This arm carries the right-hand drive wheel of a 66 kg indoor robot and lets it follow the floor by 8 mm up and down. Measure from the wheel axis, and sideways outward from the gearhead's face.

- Pivot: 100 mm ahead, 13 mm below. Two flanged bushes, 12 mm outside, have their seats' outer faces at 0 and 44 mm.
- A separate 4 mm plate holds the outer bush. Its middle is 42 mm out and its top edge 53 mm above the axis.
- Gearhead: 60 mm square, 32 mm pilot, four M5 on a 70 mm circle. A bearing housing, 63 mm square, bolts on opposite it with the same screws.
- Spring seat: 55 mm behind, 22 mm out, 57 mm above, held by an M6 screw.
- Tyre: inner side 50 mm out, middle 70 mm out. Screw heads lie 39 mm below the axis under the pivot.

The tyre normally carries 150 N, and 325 N on a hard bump. We build 200 a year.

The gearhead needs an upright face and the spring a level one, so an angle does both with a single bend. I laser-cut it from 4 mm S235. The bush seat is reamed and the arm powder coated after the outer plate has been welded on, because welding would pull the two seats out of line.

The upright leg reaches from 33 mm below the axis to 57 mm above, which clears the screw heads under the pivot. A 32.4 mm hole passes the gearhead's pilot into the bearing housing, and four 5.5 mm holes take the shared screws.

The level leg ends at the middle of the outer plate, leaving a step for the weld. That plate puts the bushes about 38 mm apart. On a hard bump the tyre's offset then loads them with 325 × 48 / 38 = 410 N each. Behind the gearhead the lower edge rises, as only the spring is carried there.

CAD program (build123d, mm):

```python
"""Right swing arm. z = 0 is the floor, x = 0 the robot's middle, and -y is ahead.
The wheel axis lies at y = 0, z = 75, and the gearhead's face at x = -100; outward is -x."""

import functools
import math
from build123d import *

CLEAR = {3: 3.4, 4: 4.5, 5: 5.5, 6: 6.6, 8: 9}  # clearance holes, ISO 273
STEEL_T = 4
WHEEL_D = 150
AXLE_Z = WHEEL_D / 2
GEAR_SIZE = 60
GEAR_CIRCLE = 70
SWING_X, SWING_WIDE, SWING_LOW, SWING_TOP, SWING_ENDS, SWING_LIP = 100, 44, 42, 132, (-118, 74), 24
PIVOT_Y = -100
PIVOT_Z = 62
SPRING_X, SPRING_Y = SWING_X + SWING_WIDE / 2, 55
BEARING_OUT = 32
BUSH_OD = 12  # housing bore


def ring_of(count, diameter, first=-90):
    """Places on a bolt circle."""
    return [(diameter / 2 * math.cos(a := math.radians(first + 360 * k / count)), diameter / 2 * math.sin(a)) for k in range(count)]


def folded(corners, thick):
    """The section of a bent strip from the corners of its middle line; the inside radii are one thickness."""
    line = [Vector(c) for c in corners]
    ways = [(b - a).normalized() for a, b in zip(line, line[1:])]
    left = [Vector(-w.Y, w.X) * (thick / 2) for w in ways]
    shifts = [left[0], *(a + b for a, b in zip(left, left[1:])), left[-1]]
    with BuildSketch() as strip:
        Polygon(*(p + s for p, s in zip(line, shifts)), *[p - s for p, s in zip(line, shifts)][::-1], align=None)
        for p, s, a, b in zip(line[1:], shifts[1:], ways, ways[1:]):
            turn = a.cross(b).Z
            fillet(strip.vertices().sort_by_distance(p + s * turn)[0], thick)
            fillet(strip.vertices().sort_by_distance(p - s * turn)[0], 2 * thick)
    return strip.sketch


def bores(places, diameter):
    """A sketch of equal holes."""
    with BuildSketch() as holes:
        with Locations(places):
            Circle(diameter / 2)
    return holes.sketch


def gear_screws():
    return ring_of(4, GEAR_CIRCLE, 45)


@functools.cache
def make_left_swing_arm():
    """An angle: its upright leg carries gearhead, bearing housing and pivot, its level one the spring."""
    t, (front, back), x = STEEL_T, SWING_ENDS, SWING_X + STEEL_T / 2
    with BuildPart() as arm:
        with BuildSketch(Plane.XZ.offset(-back)):
            add(folded([(x, SWING_LOW), (x, SWING_TOP - t / 2), (x + SWING_WIDE - t, SWING_TOP - t / 2)], t))
        extrude(amount=back - front)
        with BuildSketch(Plane.YZ.offset(SWING_X)) as side:
            Polygon((front, SWING_LOW), (GEAR_SIZE / 2 + 10, SWING_LOW), (back, SWING_TOP - SWING_LIP), (back, SWING_TOP), (front, SWING_TOP), align=None)
            fillet([v for v in side.vertices() if v.Y < SWING_TOP], 8)
            add(bores([(PIVOT_Y, PIVOT_Z)], BUSH_OD), mode=Mode.SUBTRACT)
            add(bores([(0, AXLE_Z)], BEARING_OUT + 0.4), mode=Mode.SUBTRACT)
            add(bores([(y, AXLE_Z + z) for y, z in gear_screws()], CLEAR[5]), mode=Mode.SUBTRACT)
        extrude(amount=SWING_WIDE, mode=Mode.INTERSECT)
        with Locations((SPRING_X, SPRING_Y, SWING_TOP)):
            Hole(CLEAR[6] / 2, t)
    return arm.part


left = make_left_swing_arm()

with BuildPart() as right:
    add(mirror(left, Plane.YZ, mode=Mode.PRIVATE))

result = right.part
```
